- Rocking lever of a hand-held photomask pick. It carries the moving pad; springs close it, the thumb opens it.
- Datum: the handle's front pin. u runs forward along the handle, v toward the thumb, in mm.
- Pivot (-75, 5.5): bush 5.06 across, 3 long.
- Pad: M2 screw at (28.9, -20.0). Its slot is 3.2 high, with the floor 2.6 from the screw on the plate side, at -57° to u.
- Thumb link at u = -17.5, 3 thick, laser-welded to the jaw: seat 3.2 wide, floor v = -15.5, mouth v = -12.
- Grip spring, 8 across, centred on v = -3: pushes 117 N forward at u = -75.
- Light spring: 0.4 wire, hooked at (12, -12.5).
- Handle slot: 3.3 wide. Fixed tang above: underside v = 1.5 from u = -35 back to its end at -66.5, and -3.5 at the front pin.
- Swing from grip: 5° open; 2° further closed when empty, stopping under the front pin.
- Fingers close under the handle behind the link.
- Worst load: 50 N forward on the button, at v = 26.9.
- Isopropanol, weekly ultrasonic water wash; 300 a year.

The 50 N push bends the tenon that stands in the link's seat. At the seat's mouth that is 50 x 38.9 / (3 x 4² / 6) = 243 MPa. Annealed 304 yields at about 205 MPa, so I use 17-4PH, aged to 860 MPa.

Every interface lies in one plane, so the jaw is laser-cut from 3 mm sheet, leaving 0.15 mm each side in the handle slot. The 5 mm bush hole is reamed for a 0.06 mm press fit, and the pad's hole is tapped M2.

- **Rear end:** cut square for the grip spring, 8.5 mm under the pivot: 117 x 8.5 = 995 N mm of closing moment.
- **Lever:** about 6 mm deep. Behind the link its underside rises 2.5 mm, away from the fingers.
- **Stop:** a flat 2.6 mm below the tang at the front pin, since 75 x sin 2° = 2.6.
- **Front:** drops below the handle, then turns along the plate's edge. Its straight edge meets the pad's slot floor, so one screw holds the pad without letting it turn.

CAD program (OpenSCAD, mm):

```openscad
// Jaw. A long lever on the pivot pin: the grip spring bears on its end, and its tenon stands in the cross link.
// Origin: the mask's near corner, x along its near edge, z = 0 at mid-thickness of the sheet.
// The brief's datum, the handle's front pin, lies at NOSE_PIN; u is turned by HANDLE_ANGLE from x.

$fn = 96;

SHEET = 3;  // the jaw's thickness
BAR_IN = 4.5;  // the steel's two edges, from the mask's edge
BAR_OUT = 10;
SCREW_D = 2;
SCREW_OFF = 7.1;
PAD_X = 22.5;
PAD_FRONT = 5;
PAD_NIB = 1.5;
TIP_X = PAD_X + PAD_FRONT - PAD_NIB;  // where the jaw ends inside its pad
NOSE_PIN = [-10, -20.5];
HANDLE_ANGLE = 57;
BUSH_D = 5;
PIVOT = [-75, 5.5];  // behind the button, so that a press opens the jaw
BOSS_R = 4;
SHUT = -2;
HEEL_U = [-10.5, 1.5];
JAW_V = [-17.5, -12.5];
CRANK_U = [24, 21.5];
CRANK_X = 18;
LUG_W = [5, 2.2];
KNEE_U = [-21, -35];  // lever and tang rise behind the link, clear of the fingers
LEVER_UNDER = [-9.3, -6.8];
LEVER_OVER = [-3.3, -0.5];
TANG_EDGE = 3.5;
RAMP = 4;
LINK_U = -17.5;
FOOT_W = 4;
FOOT_V = -15.5;
JAW_EYE = [12, -12.5];
EYE_D = 1.5;
EYE_EDGE = 3.3;
eps = 0.01;

function turned(p, angle) =
    [p[0] * cos(angle) - p[1] * sin(angle), p[0] * sin(angle) + p[1] * cos(angle)];

// A place on the handle, measured from the mask's corner; a corner keeps its radius.
function on_handle(c) =
    let (p = NOSE_PIN + turned([c[0], c[1]], HANDLE_ANGLE))
    [p[0], p[1], c[2]];

// Where a place on the jaw goes when it opens so far.
function swung(p, angle) = PIVOT + turned(p - PIVOT, -angle);

// The arc of radius r that rounds corner p between its neighbours a and b.
function arc(a, p, b, r) =
    let (
        u = (a - p) / norm(a - p),
        w = (b - p) / norm(b - p),
        half = acos(u * w) / 2,
        centre = p + (u + w) / norm(u + w) * r / sin(half),
        start = p + u * r / tan(half) - centre,
        sweep = (180 - 2 * half) * sign(cross(-u, w)),
        steps = max(2, ceil($fn * abs(sweep) / 360))
    )
    [for (i = [0:steps]) centre + turned(start, sweep * i / steps)];

// A face through corners [x, y] or [x, y, radius].
module outline(corners) {
    n = len(corners);
    xy = [for (c = corners) [c[0], c[1]]];
    polygon([
        for (i = [0:n - 1])
            each is_undef(corners[i][2])
                ? [xy[i]]
                : arc(xy[(i + n - 1) % n], xy[i], xy[(i + 1) % n], corners[i][2])
    ]);
}

module hole(place, d) {
    translate([place[0], place[1], -SHEET / 2 - eps])
        cylinder(d = d, h = SHEET + 2 * eps);
}

low = JAW_V[0];
high = JAW_V[1];
end = PIVOT[0];
axle = PIVOT[1];
eye = JAW_EYE[0];
lug_top = JAW_EYE[1] + EYE_EDGE;
root = LUG_W[0] / 2;
tip = LUG_W[1] / 2;
back = LINK_U - FOOT_W / 2;
front = LINK_U + FOOT_W / 2;
stop = swung([0, -TANG_EDGE], -SHUT)[1];

shank = [
    [CRANK_U[1], high, 6],
    [eye + root, high, 0.5],
    [eye + tip, lug_top, 1],
    [eye - tip, lug_top, 1],
    [eye - root, high, 0.5],
    [HEEL_U[1], high, 3],
    [HEEL_U[1], stop, 0.5],
    [HEEL_U[0] + RAMP, stop, 2],
    [HEEL_U[0], LEVER_OVER[0], 2],
    [KNEE_U[0], LEVER_OVER[0]],
    [KNEE_U[1], LEVER_OVER[1]],
    [end + BOSS_R, LEVER_OVER[1], 3],
    [end + BOSS_R, axle],
    [end, axle],
    [end, LEVER_UNDER[1]],
    [KNEE_U[1], LEVER_UNDER[1]],
    [back, LEVER_UNDER[0], 1],
    [back, FOOT_V],
    [front, FOOT_V],
    [front, LEVER_UNDER[0], 1],
    [HEEL_U[0], LEVER_UNDER[0], 2],
    [HEEL_U[0], low, 3],
    [CRANK_U[0], low, 5]
];

module jaw() {
    difference() {
        linear_extrude(SHEET, center = true)
            union() {
                outline([
                    for (c = shank) on_handle(c),
                    [TIP_X, -BAR_OUT, 2],
                    [TIP_X, -BAR_IN, 1],
                    [CRANK_X, -BAR_IN, 3]
                ]);
                boss = on_handle(PIVOT);
                translate([boss[0], boss[1]])
                    rotate(HANDLE_ANGLE)
                        circle(BOSS_R);
            }
        hole(on_handle(PIVOT), BUSH_D);
        hole(on_handle(JAW_EYE), EYE_D);
        hole([PAD_X, -SCREW_OFF], SCREW_D);
    }
}

jaw();
```
